We need the upper part of a humanoid's face: glossy and dark from outside, but a stereo camera behind it must see out. 60 a year, indoors.

The datum is the neck joint, x forward, z up. The head's metal plate has its front face at x = 88, with 3.4 mm holes at y = ±40, z = 62 for screws from behind. The camera stands on that plate, 12 mm deep, from y = -28 to 28 and z = 55 to 77. The painted skull ends along a curve in side view: x = -5 at z = 127, 17 at 97, 36 at 68 and 50 at 28. Your surface carries on from it flush, 152 mm wide at z = 55 and out to x = 135 at z = 74. A lower mask meets yours at z = 29, in a hollow across the face, and is glued to it; your part carries it. Nothing may show in front.

The camera has to see through it, so nylon powder is out. I print it in smoked resin and lacquer it to a gloss, which also fills the layer lines in front of the lenses. How well the camera sees through the curve needs a test.

The wall is 2.5 mm throughout and follows the head's outline. The side edge follows the skull's curve, and the lower edge is cut flat at z = 29, where the mask is glued on in the shadow of the hollow.

For a clean front, all fixing comes from behind. Two 9 mm posts grow from the inner face back to the metal plate at x = 88, y = ±40, either side of the camera. Each has a 2.3 mm hole, 13 mm deep, for a 2.9 mm tapping screw. The posts stop 1 mm short of the outer surface.

The part in build123d (millimetres):

```python
"""Upper visor. The brow (1) and the mask (-1) are bonded to each other in the recess between them; two screws through the skull hold the brow. The neck joint, from which the brief measures, lies at x = 25, z = 1600 here."""

import math
from dataclasses import dataclass, replace
from functools import cache
from build123d import *

X, Y, Z = Vector(1, 0, 0), Vector(0, 1, 0), Vector(0, 0, 1)
NECK_X, NECK_Z = 25, 1600
COUNTERBORE = {2: 4.2, 2.5: 4.8, 3: 6.2, 4: 8, 5: 9.5, 6: 11}
TAPPING_PILOT = 2.3
WALL = 2
POST_D = 10


@dataclass(frozen=True)
class Family:
    """What units with the same motor shaft share."""
    name: str
    bearing: int
    shaft: float
    bearing_d: float
    bearing_w: float
    shaft_bore: float
    tube_d: float
    tube_bore: float
    board_d: float
    board_hole: float
    cavity: float
    board_screw: float
    brake_l: float
    brake_pcd: float
    plug_slot: float  # width of the slot that takes the bus plug
    mouth: float  # radius at which the outward bus sockets open
    wire_z: float  # of the wires in a bus plug, above the board's underside
    lead_pitch: float
    brake_lead_r: float  # where the brake's leads come up to the top of the board

    ledge = property(lambda f: (f.cavity + f.board_d) / 4)  # radius of the board's screws and phase pads
    brake_d = property(lambda f: f.cavity - 1)


SMALL = Family("small", 6800, 10, 19, 5, 7, 6, 5, 38, 8, 28, 2, 0, 0, 8, 17, 2.8, 1.6, 0)
MEDIUM = Family("medium", 6802, 15, 24, 5, 11, 10, 8, 45, 10, 35, 2, 7, 28, 12, 20.5, 2.8, 2, 20)
WIDE = replace(MEDIUM, name="wide", cavity=49, brake_pcd=39)


@dataclass(frozen=True)
class Unit:
    """A rotary unit along z: the output face is z = 0; reducer, motor, brake, encoders and driver follow."""
    od: int
    family: Family
    reducer: str
    ratio: int
    reducer_l: float
    race_l: float  # to the back of the crossed roller bearing
    teeth_d: float
    out_d: float
    out_screw: float
    out_pcd: float
    out_count: int
    stator_d: float
    stack: float
    winding: float
    gap_d: float
    rotor_bore: float
    tie_screw: float
    tie_count: int
    tie_l: float
    lock_l: float  # the screws between the ties, as many again, which clamp output bearing and fixed gear to the housing
    ring: float  # thickness of the frame that holds the case
    disc: float  # thickness of the frame on the output
    wire_slot: float
    brake: bool
    rated: float
    peak: float
    rpm: float
    reducer_g: float
    motor_g: float
    motor_nm: float
    variant: str = ""  # tells its reducer from another of the same size
    wide_brake: bool = False  # wider than the driver, which then stands on a seat on its back

    brake_size = property(lambda u: WIDE if u.wide_brake else u.family)
    tie_pcd = property(lambda u: (u.od + u.stator_d) / 2)
    spot_face = property(lambda u: round(2 * COUNTERBORE[u.tie_screw] + 1.5) / 2)
    stack_z = property(lambda u: u.reducer_l + 2 + u.winding)
    stack_end = property(lambda u: u.stack_z + u.stack)
    cap_z = property(lambda u: u.stack_end + u.winding + 1 + PILOT)
    floor_z = property(lambda u: u.cap_z + PILOT)
    board_z = property(lambda u: u.floor_z + (u.family.brake_l if u.brake else 2) + ENCODER_ROOM)
    mount_z = property(lambda u: u.board_z - PILOT)
    teeth_z = property(lambda u: (u.race_l + 2.5, u.reducer_l - u.family.bearing_w - 0.5))
    disc_r = property(lambda u: u.out_d / 2 + 3)
    roomy = property(lambda u: u.stator_d > u.family.board_d + 12)  # the phase leads come up beside the board
    lead_r = property(lambda u: u.stator_d / 2 - 3.6 if u.roomy else u.family.ledge)
    planetary = property(lambda u: "planetary" in u.reducer)
    rings = property(lambda u: [f"Crossed roller bearing {ring} ring {u.od}{u.variant}" for ring in ("outer", "inner")])
    gears = property(lambda u: [f"{name} {u.od}{u.variant}" for name in (("Ring gear", "Planet carrier", "Sun gear") if u.planetary else ("Circular spline", "Flexspline", "Wave generator"))])


PILOT = 1.5
ENCODER_ROOM = 4.5
U46 = Unit(46, SMALL, "strain wave reducer, flat hollow unit 11, 100 to 1, 5 N m", 100, 20, 8, 28, 28, 3, 21, 4, 38, 6, 3, 25, 17, 2, 6, 35, 20, 5, 6, 5, False, 5, 11, 45, 130, 42, 0.12)
NECK_ROLL_X = 40
HEAD_PLATE_X = NECK_ROLL_X + U46.mount_z
HEAD_ROWS = [(1512, 106, 124, -12, 12, 2), (1520, 80, 131, -27, 27, 2), (1540, 40, 143, -44, 44, 2), (1565, 0, 154, -57, 57, 2.1), (1588, -20, 160, -65, 65, 2.1), (1603, -24, 151, -69, 69, 2.3), (1620, -28, 136, -72, 72, 2.6),
             (1638, -30, 136, -75, 75, 2.6), (1655, -30, 153, -76, 76, 2.3), (1674, -27, 160, -75, 75, 2.2), (1696, -19, 154, -68, 68, 2.1), (1720, -2, 134, -53, 53, 2), (1738, 25, 104, -30, 30, 2), (1745, 54, 72, -7, 7, 2)]
VISOR_EDGE = [(8, 1750), (20, 1727), (42, 1697), (61, 1668), (75, 1628), (88, 1585), (103, 1546), (120, 1505)]
VISOR_SEAM = 1629  # one piece is too large for the resin printer
JAW_LINE = [(-40, 1588), (0, 1592), (22, 1593), (44, 1587), (66, 1568), (87, 1539), (113, 1505)]
CUT, KEEP = Mode.SUBTRACT, Mode.INTERSECT
UP = (Align.CENTER, Align.CENTER, Align.MIN)


def outline(corners):
    """A sketch through corners (u, v) or (u, v, radius)."""
    with BuildSketch() as sketch:
        Polygon(*[c[:2] for c in corners], align=None)
        for u, v, radius in (c for c in corners if len(c) > 2 and c[2]):
            fillet(sketch.vertices().sort_by_distance((u, v, 0))[0], radius)
    return sketch.sketch


def curved(points, corners=()):
    """A sketch bounded by a smooth curve, closed on itself or through straight corners."""
    with BuildSketch() as sketch:
        with BuildLine():
            Spline(*points, periodic=not corners)
            if corners:
                Polyline(points[-1], *corners, points[0])
        make_face()
    return sketch.sketch


def oblong(u0, u1, v0, v1, radius=0):
    return outline([(u0, v0, radius), (u1, v0, radius), (u1, v1, radius), (u0, v1, radius)])


def prism(sketch, axis, start, end, mode=Mode.ADD, at=Location()):
    """Extrudes a sketch along "x" (drawn in y, z), "y" (in x, z) or "z" (in x, y) of the frame at."""
    plane, way = {"x": (Plane.YZ, X), "y": (Plane.XZ, Y), "z": (Plane.XY, Z)}[axis]
    extrude(at * Pos(way * start) * plane.location * sketch, end - start, dir=toward(at, way), mode=mode)


def point(frame, at):
    return (frame * Pos(Vector(at))).position


def toward(frame, way):
    return point(frame, way) - frame.position


def rounds(points, way, d, length, mode=Mode.ADD, at=Location()):
    """Cylinders that start at the points and run along way."""
    with Locations(*[at * Plane(p, z_dir=way).location for p in points]):
        Cylinder(d / 2, length, align=UP, mode=mode)


def holes(points, way, d, depth, at=Location()):
    rounds(points, way, d, depth, CUT, at)


def even(rows, count):
    """Rows at even steps, on curves that pass through the given ones and never overshoot them."""
    steps = [math.hypot(b[0] - a[0], max(abs(v - u) for u, v in zip(a[1:5], b[1:5]))) for a, b in zip(rows, rows[1:])]
    rates = [[(v - u) / h for u, v in zip(a, b)] for a, b, h in zip(rows, rows[1:], steps)]
    slopes = [rates[0], *([2 * p * q / (p + q) if p * q > 0 else 0 for p, q in zip(a, b)] for a, b in zip(rates, rates[1:])), rates[-1]]
    out = []
    for i in range(count):
        s, k = i * sum(steps) / (count - 1), 0
        while k < len(steps) - 1 and s > steps[k]:
            s, k = s - steps[k], k + 1
        t, h = s / steps[k], steps[k]
        out.append([(1 + 2 * t) * (1 - t) ** 2 * a + t * (1 - t) ** 2 * h * p + t * t * (3 - 2 * t) * b + t * t * (t - 1) * h * q for a, b, p, q in zip(rows[k], rows[k + 1], slopes[k], slopes[k + 1])])
    return out


def cross_section(z, back, front, right, left, fullness):
    """A rounded section at height z: fullness 2 is an ellipse, 6 nearly square."""
    points = []
    for k in range(28):
        c, s = math.cos(t := math.pi * (1 + (2 * k + 1) / 28)), math.sin(t)
        r = (abs(c) ** fullness + abs(s) ** fullness) ** (-1 / fullness)
        points.append(Vector((back + front + (front - back) * r * c) / 2, (right + left + (left - right) * r * s) / 2, z))
    return Wire([Edge.make_spline(points, periodic=True, parameters=list(range(29)))])


def skin(rows, wall=0, closed=(False, False), count=18):
    """A smooth solid lofted through rows. With wall: the room inside it, which runs out of the bottom and top unless closed."""
    laid = even(rows, count)
    if wall:
        fine = even(rows, 1500)
        low, high = rows[0][0] + wall * closed[0], rows[-1][0] - wall * closed[1]
        inside = [r for r in fine if low - 1e-6 <= r[0] <= high + 1e-6]
        laid = []
        for row in (inside[round(k * (len(inside) - 1) / (count - 1))] for k in range(count)):
            near = [(r, math.sqrt(wall ** 2 - (r[0] - row[0]) ** 2)) for r in fine if abs(r[0] - row[0]) < wall]
            laid.append([row[0], *(max(r[i] + w for r, w in near) if i % 2 else min(r[i] - w for r, w in near) for i in range(1, 5)), row[5]])
        for end, inner, shut, way in ((laid[0], laid[1], closed[0], -1), (laid[-1], laid[-2], closed[1], 1)):
            share = 0 if shut else way * 0.2 / (end[0] - inner[0])
            end[:5] = [a + (a - b) * share for a, b in zip(end[:5], inner)]
    return Solid.make_loft([cross_section(*row) for row in laid])


def keep_between(axis, start, end):
    prism(oblong(-2000, 2000, -2000, 2000), axis, start, end, KEEP)


HEAD_SCREWS = [(40, 62), (20, 86), (-20, 86), (-40, 62)]
VISOR_SCREWS = HEAD_SCREWS[::3]


@cache
def helmet():
    with BuildPart() as head:
        add(skin(HEAD_ROWS, count=40))
        add(skin(HEAD_ROWS, WALL + 0.5, (True, True), 40), mode=CUT)
        prism(curved(JAW_LINE, [(JAW_LINE[0][0], JAW_LINE[-1][1])]), "y", -100, 100, CUT)
    return head.part


def visor_side():
    return curved(VISOR_EDGE, [(200, VISOR_EDGE[-1][1]), (200, VISOR_EDGE[0][1])])


def head_feet(x, points):
    return [(NECK_X + x, y, NECK_Z + z) for y, z in points]


def head_posts(feet, way, d):
    with BuildPart() as posts:
        rounds(feet, way, d, 150)
        add(skin(HEAD_ROWS, 1, (True, True), 40), mode=KEEP)
    return posts.part


way = 1

feet = head_feet(HEAD_PLATE_X + U46.ring, VISOR_SCREWS)
with BuildPart() as visor:
    add(helmet())
    prism(visor_side(), "y", -100, 100, KEEP)
    keep_between("z", VISOR_SEAM, VISOR_SEAM + 200 * way)
    if way > 0:
        add(head_posts(feet, X, POST_D - 1))
        holes(feet, X, TAPPING_PILOT, 13)

result = visor.part
```
